Grippers are bolted to this flange at the end of a 10 kg robot. Its outer face must follow ISO 9409-1-50-4-M6: Ø63 outside, a Ø31.5 centring recess, four M6 threads on Ø50 and a 6 mm dowel hole on the same circle.

Behind it is a steel hub. Take the hub's seat on the reducer as datum; the tool face lies 13 mm ahead. The hub is Ø57.96 and 3 mm high, and its rim also reaches 3.5 mm behind the datum. Six screw heads stand on it on Ø27, each Ø8.5 and 3.5 mm high. It offers eight M4 threads, 6.5 mm deep, on Ø50, the first 22.5 degrees from the tool's dowel hole. A 4 mm dowel stands 5 mm proud at 25 mm radius, opposite that hole. The wrist housing, Ø80, ends 35 mm behind the datum and does not turn with the flange. It has a 4 mm wide notch in its rim, which at the axis' zero stands 120 degrees counter-clockwise from the tool's dowel hole, seen from the tool.

The load is 300 N and 35 N·m. Tools are changed often, and the axis' zero must be visible. 800 a year.

Frequent tool changes wear threads and the centring bore, so the flange is steel: C45, turned and blackened.

The standard fixes the face. The work is in hiding the hub behind it. A skirt with a 58 mm bore drops over the hub and centres the flange. Inside, a Ø37 chamber 4 mm high makes room for the six screw heads, which reach out to 35.5 mm. The 31.5 mm recess above it is 6 mm deep and stays a whole circle. It has no floor: the heads show through it, 6.5 mm below the tool face, so a tool's spigot may be 6 mm long at most.

That leaves a ring 10 mm thick. The four M6 threads use all of it. Eight M4 screws lie between them on the same circle, with their heads 1 mm below the tool face. At 35 N·m and friction of 0.15, each has to clamp with 35 / (0.15 × 8 × 0.025) = 1.2 kN.

The hub's dowel stands in a radial slot, so it clocks the flange while the skirt centres it. A small notch in the edge marks zero.

The model, in build123d:

```python
"""Tool flange."""

import math
from collections import namedtuple
from build123d import *

Screws = namedtuple("Screws", "d length grip points")
Seat = namedtuple("Seat", "face steps")
Holes = namedtuple("Holes", "face points d depth kind sink fine", defaults=("plain", None, None))
Dowel = namedtuple("Dowel", "d length radius")
Groove = namedtuple("Groove", "face d width depth")
Notch = namedtuple("Notch", "face d long")
Slot = namedtuple("Slot", "face outline depth")


def polar(radius, degrees):
    return radius * math.cos(math.radians(degrees)), radius * math.sin(math.radians(degrees))


def circle_of(count, d, start=0.0):
    return [polar(d / 2, start + 360 * k / count) for k in range(count)]


WRIST = 110
PLAY = 0.04
LEAD_IN = 0.5
PITCH = {3: 0.5, 4: 0.7, 5: 0.8, 6: 1, 8: 1.25, 10: 1.5, 12: 1.75, 14: 2}
CLEARANCE = {3: 3.4, 4: 4.5, 5: 5.5, 6: 6.6, 8: 9, 10: 11, 12: 13.5, 14: 15.5}
HEAD = {3: (5.5, 2.5), 4: (7, 3), 5: (8.5, 4), 6: (10, 5), 8: (13, 6), 10: (16, 8), 12: (18, 10), 14: (21, 12)}  # ISO 4762: head, key
SW17_LENGTH = 35
DOWEL_FLOAT = 0.5  # the hub's dowel stands in a radial slot, with so much room toward the axis and away from it
J6_ZERO = 120
NOSE_X = 62
PRESSURE_RING = (16, 37.4, 2)
TILT_WEB = 5
SW17_SCREWS = Screws(5, 14, TILT_WEB + PRESSURE_RING[2], circle_of(6, 27, 30))
J6_HUB_SCREWS = SW17_SCREWS._replace(length=10, grip=3)
TOOL_D, TOOL_PILOT, TOOL_RECESS, TOOL_CIRCLE = 63, 31.5, 6, 50  # ISO 9409-1-50-4-M6
TOOL_SCREWS, TOOL_DOWEL, J6_HUB_D = Screws(4, 10, 5, circle_of(8, TOOL_CIRCLE, 22.5)), Dowel(4, 10, -TOOL_CIRCLE / 2), 58


def top(z, x=0, y=0):
    return Plane((x, y, z), (1, 0, 0), (0, 0, 1))


def moved(plane, x=0, y=0, z=0, turn=0, flip=False):
    return Plane(plane.location * Pos(x, y, z) * Rot(0, 0, turn) * Rot(180 * flip, 0, 0))


def hull(circles, inset=0.0):
    """The outline round circles (x, y, r) that follow one another counter-clockwise."""
    rounds = [(Vector(x, y), r - inset) for x, y, r in circles]
    pairs = list(zip(rounds, rounds[1:] + rounds[:1]))
    ways = [math.degrees(math.atan2((b - a).Y, (b - a).X) - math.acos((r - s) / (b - a).length)) for (a, r), (b, s) in pairs]
    edges = []
    for k, ((a, r), (b, s)) in enumerate(pairs):
        sweep = (ways[k] - ways[k - 1]) % 360
        edges.append(Edge.make_three_point_arc(*(a + Vector(polar(r, ways[k - 1] + sweep * f)) for f in (0, 0.5, 1))))
        edges.append(Edge.make_line(a + Vector(polar(r, ways[k])), b + Vector(polar(s, ways[k]))))
    return Wire(edges)


def tiers(plane, circles, rows):
    """A solid on an outline that is set in at each height: rows of (height, inset)."""
    return Solid.make_loft([plane.offset(z) * hull(circles, inset) for z, inset in rows], ruled=True)


def prism(plane, circles, high):
    return Solid.extrude(plane * Face(hull(circles)), plane.z_dir * high)


def chamfered(profile):
    """A turned profile of (diameter, z) or (diameter, z, chamfer) with its chamfers drawn out."""
    points = []
    for k, (d, z, *c) in enumerate(profile):
        for other in (profile[k - 1], profile[(k + 1) % len(profile)]) if c else ():
            share = c[0] / math.hypot((other[0] - d) / 2, other[1] - z)
            points.append((d + (other[0] - d) * share, z + (other[1] - z) * share))
        points += [] if c else [(d, z)]
    return points


def spun(profile, plane=Plane.XY):
    outline = Wire.make_polygon([plane.from_local_coords((d / 2, 0, z)) for d, z in chamfered(profile)])
    return Solid.revolve(Face(outline), 360, Axis(plane.origin, plane.z_dir))


def half_section(profile):
    """The sketch of a turned piece, for revolving about z."""
    return Face(Wire.make_polygon([(d / 2, 0, z) for d, z in chamfered(profile)]))


def clear(face, screws, sunk=0):
    """Clearance holes from the face under the heads, counterbored where the heads lie sunk."""
    return Holes(face, screws.points, CLEARANCE[screws.d], screws.grip, "through", (HEAD[screws.d][0] + 1, sunk) if sunk else None)


def dowel_slot(face, dowel):
    """Its flanks clock the link, and the pilot alone centres it."""
    return Slot(face, [(dowel.radius + side * DOWEL_FLOAT, 0, (dowel.d + PLAY) / 2) for side in (-1, 1)], dowel.length / 2 + 0.5)


def zero_notch(face, radius, angle, d=6, long=8):
    """A half-round notch in a rim. At the axis' zero a gauge drops into it and into its mate on the wrist housing."""
    return Notch(moved(face, *polar(radius, angle), turn=angle), d, long)


def pitch_of(holes):
    return holes.fine or PITCH.get(holes.d)


def drilled_depth(holes):
    return holes.depth + 2 * pitch_of(holes) if holes.kind == "tapped" else holes.depth


def cutters(cuts):
    """What a piece's seats, grooves, notches, slots and holes take away."""
    solids = []
    for cut in cuts.values():
        if isinstance(cut, Groove):
            inner, outer = cut.d - cut.width, cut.d + cut.width
            solids.append(spun([(inner, 0), (inner, -cut.depth), (outer, -cut.depth), (outer, 0)], cut.face))
        elif isinstance(cut, Notch):
            solids.append(prism(cut.face.offset(-cut.long), [(0, 0, cut.d / 2), (cut.d, 0, cut.d / 2)], cut.long))
        elif isinstance(cut, Slot):
            solids.append(prism(cut.face, cut.outline, -cut.depth).fuse(tiers(cut.face, cut.outline, [(-2 * LEAD_IN, LEAD_IN), (0, -LEAD_IN)])))
        elif isinstance(cut, Seat):
            profile, z = [(0, 0)], 0
            for d, depth in cut.steps:
                profile += [(d + 2 * LEAD_IN, z), (d, z - LEAD_IN), (d, -depth)]
                z = -depth
            solids.append(spun([*profile, (0, z)], cut.face))
        else:
            profile = [(0, cut.sink[1]), cut.sink, (cut.sink[0], 0)] if cut.sink else [(0, 0)]
            profile += [(cut.d, 0), (cut.d, -cut.depth)]
            if cut.kind == "tapped":
                profile += [(cut.d - pitch_of(cut), -cut.depth), (cut.d - pitch_of(cut), -drilled_depth(cut))]
            solids += [spun([*profile, (0, profile[-1][1] - 0.3 * cut.d * (cut.kind == "pointed"))], moved(cut.face, x, y)) for x, y in cut.points]
    return solids


TOOL_THICK, J6_HUB_THICK = WRIST - NOSE_X - SW17_LENGTH, J6_HUB_SCREWS.grip
TOOL_PROFILE = [(J6_HUB_D, 0, LEAD_IN), (TOOL_D - 0.02, 0, LEAD_IN), (TOOL_D - 0.02, TOOL_THICK, 1), (TOOL_PILOT, TOOL_THICK, LEAD_IN),
                (TOOL_PILOT, TOOL_THICK - TOOL_RECESS), (37, TOOL_THICK - TOOL_RECESS), (37, J6_HUB_THICK), (J6_HUB_D, J6_HUB_THICK)]
TOOL_CUTS = {
    "hub screws": clear(top(J6_HUB_THICK + TOOL_SCREWS.grip), TOOL_SCREWS, TOOL_THICK - J6_HUB_THICK - TOOL_SCREWS.grip),
    "hub dowel": dowel_slot(top(TOOL_THICK), TOOL_DOWEL)._replace(depth=TOOL_THICK - J6_HUB_THICK + 0.5),
    "tool threads": Holes(top(TOOL_THICK), circle_of(4, TOOL_CIRCLE, 45), 6, TOOL_THICK - 0.5, "tapped"),
    "dowel hole": Holes(top(TOOL_THICK), [(TOOL_CIRCLE / 2, 0)], 6, 7, "reamed"),
    "zero notch": zero_notch(top(TOOL_THICK), TOOL_D / 2, J6_ZERO, 4, 6),
}
profile = TOOL_PROFILE
cuts = TOOL_CUTS

with BuildPart() as piece:
    revolve(half_section(profile))
    if cuts:
        add(cutters(cuts), mode=Mode.SUBTRACT)

result = piece.part
```
